This is the lower half of a two-part piston in a single-acting lift cylinder of 70 mm bore, working at up to 120 bar. Heights count from the face on which the piston rests: the upper half begins at 22 mm, where it has a recess 32 mm in diameter and 6.5 deep and a guide ring that this part must keep in place; an M16 cap screw, its head 24 x 16 mm on a 1.5 mm washer, clamps both halves to the rod from below. It carries a polyurethane seal 70 x 60 x 7 mm, rests on the cylinder's base with up to 33 kN, and must let in oil from an 11 mm hole 14.5 mm off the axis; one per truck, 200 a year.

At 120 bar the seal would creep into any wide gap, so it sits in a closed groove between two full lands of 69.6 mm, 0.2 mm from the bore. The groove is 60 mm in diameter and 8 wide. Fitting the seal over the land stretches it by 16 %, which polyurethane stands.

Cast iron is turned to shape. It runs kindly against a honed bore if it ever touches.

The piston rests on a narrow ring, 26 to 32 mm in diameter and 1.5 high. The oil hole opens on both sides of this ring, so pressure gets under the whole piston at once. Less the hole's mouth, the ring takes 33 kN on 240 mm², or 137 MPa in compression.

A counterbore 26 mm wide and 18 deep hides the screw's head and washer. A 31.96 mm spigot centres the upper half.

CAD program (FreeCAD, mm):

```python
"""Large seal carrier."""

import FreeCAD as App
import Part
from FreeCAD import Vector

CLEAR = {3: 3.4, 4: 4.5, 5: 5.5, 6: 6.6, 8: 9, 10: 11, 12: 13.5, 16: 17.5, 20: 22}
SMALL_RAM, LARGE_RAM = (50, 40), (70, 50)
PISTON_PLAY = 0.4
SEAL_Z = (8, 16)
GUIDE_RING_Z = 22
CARRIER_SPIGOT = (32, 6)
SEAL_GROOVE = {SMALL_RAM: 42, LARGE_RAM: 60}  # the seals stretch by under a fifth on their way in


def turned(*profile):
    """A body of revolution about z, from corners (diameter, z)."""
    points = [Vector(diameter / 2, 0, z) for diameter, z in profile]
    section = Part.Face(Part.makePolygon(points + points[:1]))
    return section.revolve(Vector(0, 0, 0), Vector(0, 0, 1), 360)


size = LARGE_RAM

d, seat, spigot, top = size[0] - PISTON_PLAY, SEAL_GROOVE[size], CARRIER_SPIGOT[0] - 0.04, GUIDE_RING_Z + CARRIER_SPIGOT[1]
carrier = turned((26, 0), (32, 0), (32, 1.5), (d - 2, 1.5), (d, 2.5), (d, SEAL_Z[0]), (seat, SEAL_Z[0]), (seat, SEAL_Z[1]), (d, SEAL_Z[1]), (d, GUIDE_RING_Z),
                 (spigot, GUIDE_RING_Z), (spigot, top - 1), (spigot - 2, top), (CLEAR[16], top), (CLEAR[16], 18), (26, 18))

result = carrier
Part.show(result)
```
